Design the folding blade for a two-bladed drone rotor that turns anticlockwise seen from above.

- Pivot: parallel to the rotor axis and 41 mm from it. A bronze bush, 13 mm outside and 15.5 long, is pressed into the blade.
- The blade lies between two plates 17 mm apart, with a 0.5 mm washer on each face.
- A 41 mm round spacer stands on the rotor axis between the plates. The blade must fold at least 100° either way without meeting it.
- Tip radius at most 640 mm; another rotor turns beyond.
- Lift: 71 N per blade at 1,700 rpm. Top speed 2,500 rpm, with no flutter below it.
- The root must hold twice the pull at top speed.
- Outdoors, 0 to 45 °C, with crop chemicals.
- 80,000 a year.

At this number I mould the blade in PA6-GF30. The root then needs depth, because the plastic is weaker than laid-up carbon.

**Pull.** An estimated 207 g at 268 mm from the axis gives 0.207 × 0.268 × 262² = 3.8 kN at 2,500 rpm. The eye is 38 mm across and 16 mm thick, with about 295 mm² beside the bush: 26 MPa at twice the pull. The bush then presses with 7.6 kN / (13 × 15.5) = 38 MPa.

**Moulding.** A solid root would void. Four grooves from below and seven pockets in each face of the eye keep walls to about 6 mm.

**Flutter.** The outer aerofoil is thickest at a seventh of its chord and ends in a 1 mm tail, so its weight lies forward. Flutter speed is still to be tested.

**Bending.** The blade rises 32 mm toward its tip, so its pull works against the bending from lift. The tip runs at 635 mm.

The model, in CadQuery:

```python
"""Propeller blade CCW. hand 1 turns anticlockwise seen from above. Neck and eye are deep, flush and ribbed below, and the blade is coned so that its pull cancels the moment of its lift.

Blades are paired by weight and moment. The origin lies on the pivot, 41 mm from the rotor axis, at the middle of the eye's thickness; x runs out to the tip, z up."""

import math
import cadquery as cq


def polar(radius, count, start=0):
    return [(radius * math.cos(a), radius * math.sin(a)) for a in (math.radians(start + 360 * k / count) for k in range(count))]


PROPELLER_D = 1270
BLADE_PIVOT = 41
EYE_BUSH_D = 13
EYE_D = 38
EYE_T = 16
GATE_FLAT = -18.5
EYE_FACE_R, STRAP_T, STRAP_END, AEROFOIL_START, ROOT_END = 30, EYE_T + 1, 15, 85, 170  # the eye's flat faces run out in the strap
INNER_END, OUTER_START = 110, 240  # the inner aerofoil blends into the outer one between them
BLADE = [(0, 18.5, -17, STRAP_T, 0, 0), (STRAP_END, 18.8, -17.2, STRAP_T, 0, 0), (30, 19.5, -18, 16, 0, 0), (45, 20, -20, 14.5, 4, 1), (65, 20.5, -27, 12, 11, 2.5),
         (INNER_END, 27, -52, 6.5, 18, 6), (ROOT_END, 30, -62, 6, 17, 8.5), (OUTER_START, 28, -59, 6.2, 15, 11),
         (320, 25, -53, 6.2, 13, 15.5), (400, 22, -45, 6.2, 12, 20.5), (480, 18, -37, 5.6, 10, 25.5), (545, 13, -30, 4.5, 9, 29.5), (578, 7, -26, 3.4, 8, 31.5),
         (PROPELLER_D / 2 - BLADE_PIVOT, -2, -22, 2.2, 8, 32.5)]
INNER_CAMBER, OUTER_CAMBER, OUTER_CREST = 0.03, 0.02, 1 / 7  # shares of the chord: the cambers, and where the outer aerofoil is thickest
ROOT_GROOVES = [(x, side * y) for x, y in ((9, 3.7), (4.5, 11.3)) for side in (1, -1)]  # where each starts
GROOVE_W, GROOVE_R, GROOVE_DRAFT, GROOVE_SKIN, GROOVE_FAN = 3.8, 1.6, 0.6, 2.5, 450  # they fan out from a point so far behind the pivot
EYE_POCKETS, EYE_POCKET_D, EYE_WEB = polar(13.2, 12, 90)[:7], 3.8, 2


def chord_point(row, hand, share, above=0):
    """A point of a blade section, a share of the chord behind the leading edge."""
    x, lead, trail, _, pitch, rise = row
    y = lead + (trail - lead) * share
    return cq.Vector(x, hand * y, rise + y * math.tan(math.radians(pitch)) + above)


def skin_point(row, hand, s, side):
    """On the upper (1) or lower (-1) skin; the trailing edge is 1 mm thick. The neck, which has no pitch, is a full strap that blends into a cambered four-digit aerofoil.

    Further out a thick nose and a thin tail stiffen the blade in twist and keep its weight forward, against flutter
    """
    x, lead, trail, thickness, pitch, _ = row
    blend = min(max((AEROFOIL_START - x) / (AEROFOIL_START - STRAP_END), 0), 1) ** 2
    outward = min(max((x - INNER_END) / (OUTER_START - INNER_END), 0), 1)
    camber = (lead - trail) * (INNER_CAMBER + outward * (OUTER_CAMBER - INNER_CAMBER)) * (1 - blend) * (pitch > 0)
    inner = 5 * (thickness - 0.3) * (0.2969 * s ** 0.5 - 0.126 * s - 0.3516 * s ** 2 + 0.2843 * s ** 3 - 0.1036 * s ** 4) + 0.5 * s
    outer = s ** 0.5 / 2 * (1 + (thickness / OUTER_CREST ** 0.5 - 1) * ((1 - s) / (1 - OUTER_CREST)) ** 3)
    half = inner + outward * (outer - inner)
    strap = thickness / 2 * math.tanh(7 * s ** 0.5) * (1 - 0.1 * s ** 8)
    return chord_point(row, hand, s, 4 * camber * s * (1 - s) + side * (half + blend * (strap - half)))


def blade_section(row, hand):
    """The trailing edge is crowned, for draft."""
    stations = [k / 12 for k in (-12, -11, *range(-10, 11, 2), 11, 12)]
    points = [skin_point(row, hand, t * t, math.copysign(1, t)) for t in stations]
    crown = chord_point(row, hand, 1) - cq.Vector(0, hand * (points[-1] - points[0]).Length / 10, 0)
    return cq.Wire.assembleEdges([
        cq.Edge.makeSpline(points, parameters=stations),
        cq.Edge.makeThreePointArc(points[-1], crown, points[0]),
    ])


def blade_body(hand):
    """The blade before it is cored."""
    eye = (
        cq.Workplane("XZ")
        .polyline([(0, -EYE_T), (EYE_D / 2 - 0.4, -EYE_T), (EYE_D / 2, 0), (EYE_D / 2 - 0.4, EYE_T), (0, EYE_T)])
        .close()
        .revolve(360, (0, 0, 0), (0, 1, 0))
    )
    body = cq.Workplane(obj=cq.Solid.makeLoft([blade_section(row, hand) for row in BLADE])).union(eye)

    slope = math.atan(EYE_T / 2 / EYE_FACE_R)
    run = EYE_FACE_R * math.tan(slope / 2)
    for side in (1, -1):
        face_cut = (
            cq.Workplane("XZ")
            .moveTo(0, side * EYE_T / 2)
            .lineTo(EYE_FACE_R - run, side * EYE_T / 2)
            .tangentArcPoint((EYE_FACE_R + run * math.cos(slope), side * (EYE_T / 2 + run * math.sin(slope))), relative=False)
            .lineTo(2 * EYE_FACE_R, side * EYE_T)
            .lineTo(0, side * EYE_T)
            .close()
            .revolve(360, (0, 0, 0), (0, 1, 0))
        )
        body = body.cut(face_cut)

    gate = (
        cq.Workplane("XZ")
        .polyline([(-EYE_D, -EYE_T), (GATE_FLAT + 0.25, -EYE_T), (GATE_FLAT, 0), (GATE_FLAT + 0.25, EYE_T), (-EYE_D, EYE_T)])
        .close()
        .extrude(EYE_D, both=True)
    )
    return body.cut(gate)


def root_groove(start, ahead, hand):
    """It runs along the blade's pull; its round floor follows the upper skin and fades out in the aerofoil."""
    def below(row, side, depth):
        return row[0], skin_point(row, hand, (row[1] - ahead * (1 + row[0] / GROOVE_FAN)) / (row[1] - row[2]), side).z - depth
    *rows, last = (row for row in BLADE if STRAP_END <= row[0] <= ROOT_END)
    floor = [*(below(row, 1, GROOVE_SKIN) for row in rows), below(last, -1, 0.5)]
    y, lean = hand * ahead, EYE_T * math.tan(math.radians(GROOVE_DRAFT))
    fade = (floor[-1][0] - floor[-2][0], floor[-1][1] - floor[-2][1])
    view = (
        cq.Workplane("XZ", origin=(0, y + GROOVE_W, 0))
        .spline(floor, tangents=[(1, 0), fade])
        .lineTo(ROOT_END, -EYE_T)
        .lineTo(start - 2 * lean, -EYE_T)
        .lineTo(start, floor[0][1])
        .close()
        .extrude(2 * GROOVE_W)
        .edges(cq.selectors.NearestToPointSelector((start, y, floor[0][1])))
        .fillet(2 * GROOVE_R)
    )
    flanks = (
        cq.Workplane("YZ", origin=(start - 1, 0, 0))
        .polyline([(y + side * (GROOVE_W / 2 - up * lean), up * EYE_T) for side, up in ((-1, -1), (1, -1), (1, 1), (-1, 1))])
        .close()
        .extrude(ROOT_END + 2 - start)
    )
    return (
        view.intersect(flanks)
        .edges("not (|Y or <Z or >X)")
        .fillet(GROOVE_R)
        .rotate((0, y, 0), (0, y, 1), math.degrees(math.atan(y / GROOVE_FAN)))
    )


def eye_pockets(side):
    """The pockets round the bush, cored from above (1) or below (-1)."""
    depth = (EYE_T - EYE_WEB) / 2
    tip = EYE_POCKET_D / 2 - depth * math.tan(math.radians(GROOVE_DRAFT))
    pocket = cq.Solid.makeCone(EYE_POCKET_D / 2, tip, depth, cq.Vector(0, 0, side * EYE_T / 2), cq.Vector(0, 0, -side))
    return cq.Workplane("XY").pushPoints(EYE_POCKETS).eachpoint(lambda loc: pocket.moved(loc))


hand = 1

blade = blade_body(hand)
for side in (1, -1):
    blade = blade.cut(eye_pockets(side))

# the bush's seat grips and has no draft
blade = blade.cut(cq.Workplane("XY").cylinder(EYE_T, (EYE_BUSH_D - 0.1) / 2))

for start, ahead in ROOT_GROOVES:
    blade = blade.cut(root_groove(start, ahead, hand))

result = blade
```
